Four of these legs carry a 5.9 kg camera drone on landing. Each hangs under one arm and splays outward, clear of the camera. Measure x along the arm from the hub's axis and z from the arm's middle.

- The arm is 10 mm square, with its underside at z = −5.
- Two collars on the arm, centred at x = 103 and 144.5, are 6 mm long. Each has two ears that reach down to z = −16, with a 4.7 mm gap that closes by 0.7 mm. An M2.5 screw crosses the ears at z = −12.
- The foot stands at x = 264, with the floor at z = −266.
- Cable ties must pass between leg and arm over 30 mm midway between the collars, and need 3 mm of height.
- Landing puts 64 N upward on the foot, on grass or gravel.
- Any mould must be a plain two-half tool.
- 2,000 a year; a broken leg is swapped in the field.

The foot is some 140 mm outboard of the collars, so the landing load bends the leg most at its top and hardly at all at the foot. Two rails follow that: 25 mm apart under the arm, almost touching at the foot. At the top, 64 N x 142 mm over 21.9 mm between the rails puts about 415 N in each. On 3.2 x 10 mm that is 13 MPa. The head bar, 4 mm deep under the relief, works much harder, as it carries the rails' forces across to the collars. With the collars taken as hinges, the outer one bears 64 N x 161 mm / 41.5 mm = 248 N, 7.6 mm from the outer rail. That bends the 10 x 4 mm bar with some 1,900 N mm, or about 71 MPa. Moist nylon with 30% glass breaks at about 100 MPa, so the bar holds by only 1.4 and is the leg's weak spot. It should grow downward to 5 mm, which leaves the relief as it is and brings the stress to about 44 MPa, a margin of 2.3.

Nine zigzag rungs tie the rails together. Below z = −175 the rails thin towards 2.2 x 7.5 mm, and an oval ring, 22 x 11 mm, makes the foot.

Glass-filled nylon is moulded in two halves that part on the leg's middle plane. Rails and rungs taper 1° from there, and the screw holes lie along the pull.

Tongues 4 mm thick fill the collars' gaps, with a stop beyond each collar. A 3.6 mm relief, 31 mm long, passes the ties. Sideways buckling still needs a test.

The part in CadQuery (millimetres):

```python
"""Leg. A lattice of two rails and zigzag rungs, with an oval ring for a foot.

The solid's x runs along the arm and its y is the brief's z, which the rail functions still call z; the mould parts on the solid's own z = 0.
"""

import math
import cadquery as cq

ARM_HEIGHT = 266
TUBE = 10
M25_CLEAR = 2.7
CLIP_AT = (103, 144.5)
CLIP_W = 6
CLIP_DROP = 16
CLIP_SCREW_Z = -12
LEG_T, RAIL, RUNG, RUNG_T, TONGUE_T, STOP_W, HEAD_BAR, DRAFT = 10, 3.2, 2.5, 9, 4, 4, 4, 1
HEAD_RELIEF = (31, 3.6)  # cable ties pass between the leg's head and the arm
FOOT, FOOT_WALL, FOOT_R = (22, 11), 1.6, 264
FOOT_Z = FOOT[1] / 2 - ARM_HEIGHT
RAIL_TOP, RAIL_FOOT, LATTICE_END = (109, 134), (FOOT_R - 3, FOOT_R + 0.6), -226
SHIN_Z, ANKLE_RAIL, ANKLE_T = -175, 2.2, 7.5  # from this height the rails thin down to the foot
ANKLE_END, ANKLE_WEB = -256, 2.4  # the ankle is cored to a web
RUNG_FIRST, RUNG_PITCH, RUNGS, RUNG_ANGLES = -33, 21.5, 9, (40, -8)


def rail_x(rail, z):
    """The middle of a leg's inner (0) or outer (1) rail at that height."""
    return RAIL_TOP[rail] + (RAIL_FOOT[rail] - RAIL_TOP[rail]) * (z + TUBE / 2) / (FOOT_Z + TUBE / 2)


def rail_lean(rail):
    return math.degrees(math.atan2(RAIL_FOOT[rail] - RAIL_TOP[rail], -FOOT_Z - TUBE / 2))


def rail_edge(rail, side, *heights):
    """Points on a rail's inboard (side -1) or outboard edge."""
    thick = lambda z: RAIL - (RAIL - ANKLE_RAIL) * max(0, (z - SHIN_Z) / (FOOT_Z - SHIN_Z))
    return [(rail_x(rail, z) + side * thick(z) / 2 / math.cos(math.radians(rail_lean(rail))), z) for z in heights]


def between_rails(upper, lower):
    """The corners of the area between the middles of the rails."""
    return [(rail_x(rail, z), z) for rail, z in ((0, upper), (0, lower), (1, lower), (1, upper))]


def oval(width, height, growth, depth):
    """An oval at the foot, wider by growth at that depth on both sides of the parting plane."""
    return (
        cq.Workplane(origin=(FOOT_R, FOOT_Z, -depth))
        .ellipse((width + growth) / 2, (height + growth) / 2)
        .workplane(offset=depth)
        .ellipse(width / 2, height / 2)
        .workplane(offset=depth)
        .ellipse((width + growth) / 2, (height + growth) / 2)
        .loft(ruled=True)
    )


top, head, ankle, room = -TUBE / 2, -TUBE / 2 - HEAD_RELIEF[1] - HEAD_BAR, FOOT_Z + 2.5, CLIP_W / 2 + 0.3
lean = ANKLE_T * math.tan(math.radians(DRAFT))

# The head, with its relief opening towards both faces
spread = LEG_T / 2 * math.tan(math.radians(DRAFT))
relief_middle = cq.Sketch().rect(HEAD_RELIEF[0], 2 * HEAD_RELIEF[1]).vertices().fillet(0.5)
relief_face = (
    cq.Sketch()
    .rect(HEAD_RELIEF[0] + 2 * spread, 2 * HEAD_RELIEF[1] + 2 * spread)
    .vertices()
    .fillet(0.5 + spread)
)
relief = (
    cq.Workplane(origin=(sum(CLIP_AT) / 2, top, 0))
    .placeSketch(
        relief_face.moved(cq.Location((0, 0, -LEG_T / 2))),
        relief_middle,
        relief_face.moved(cq.Location((0, 0, LEG_T / 2))),
    )
    .loft(ruled=True)
)
leg = (
    cq.Workplane(origin=(sum(CLIP_AT) / 2, (top + head) / 2, 0))
    .rect(CLIP_AT[1] - CLIP_AT[0] - 2 * room, top - head)
    .extrude(LEG_T / 2, both=True, taper=DRAFT)
    .cut(relief)
)

# The rails start inside the head bar and are joined at the ankle
rail_start = head + HEAD_BAR / 2
for rail in (0, 1):
    outline = rail_edge(rail, -1, rail_start, SHIN_Z, ankle) + rail_edge(rail, 1, ankle, SHIN_Z, rail_start)
    leg = leg.union(cq.Workplane().polyline(outline).close().extrude(LEG_T / 2, both=True, taper=DRAFT))
leg = leg.union(
    cq.Workplane().polyline(between_rails(ANKLE_END, ankle)).close().extrude(LEG_T / 2, both=True, taper=DRAFT)
)
leg = leg.union(cq.Workplane().polyline(between_rails(LATTICE_END, ankle)).close().extrude(ANKLE_WEB / 2, both=True))

rungs = cq.Sketch()
for k in range(RUNGS):
    z, angle = RUNG_FIRST - k * RUNG_PITCH, RUNG_ANGLES[k % 2]
    rungs = (
        rungs.push([((rail_x(0, z) + rail_x(1, z)) / 2, z)])
        .rect(RAIL_TOP[1] - RAIL_TOP[0] + 10, RUNG, angle=angle)
        .reset()
    )
lattice = between_rails(head, LATTICE_END)
rungs = rungs.polygon(lattice + lattice[:1], mode="i")
leg = leg.union(cq.Workplane().placeSketch(rungs).extrude(RUNG_T / 2, both=True, taper=DRAFT))

thinning = (
    cq.Workplane("YZ")
    .polyline([(SHIN_Z, LEG_T / 2), (FOOT_Z, LEG_T / 2), (FOOT_Z, ANKLE_T / 2)])
    .close()
    .extrude(2 * FOOT_R, both=True)
)
leg = leg.cut(thinning).cut(thinning.mirror("XY"))

# A tongue for each clip, and a stop beyond it
middle, height = (top - CLIP_DROP) / 2, CLIP_DROP + top
tongues = (
    cq.Workplane()
    .pushPoints([(x, middle) for x in CLIP_AT])
    .rect(2 * room + 2, height)
    .extrude(TONGUE_T / 2, both=True)
)
stops = (
    cq.Workplane()
    .pushPoints([(CLIP_AT[0] - room - STOP_W / 2, middle), (CLIP_AT[1] + room + STOP_W / 2, middle)])
    .rect(STOP_W, height)
    .extrude(LEG_T / 2, both=True, taper=DRAFT)
)
leg = leg.union(tongues).union(stops)

eye = (FOOT[0] - 2 * FOOT_WALL, FOOT[1] - 2 * FOOT_WALL)
leg = leg.union(oval(*FOOT, -lean, (ANKLE_T + 0.8) / 2)).cut(oval(*eye, 2 * lean, ANKLE_T))

screws = (
    cq.Workplane()
    .pushPoints([(x, CLIP_SCREW_Z) for x in CLIP_AT])
    .circle(M25_CLEAR / 2)
    .extrude(LEG_T, both=True)
)
result = leg.cut(screws)
```
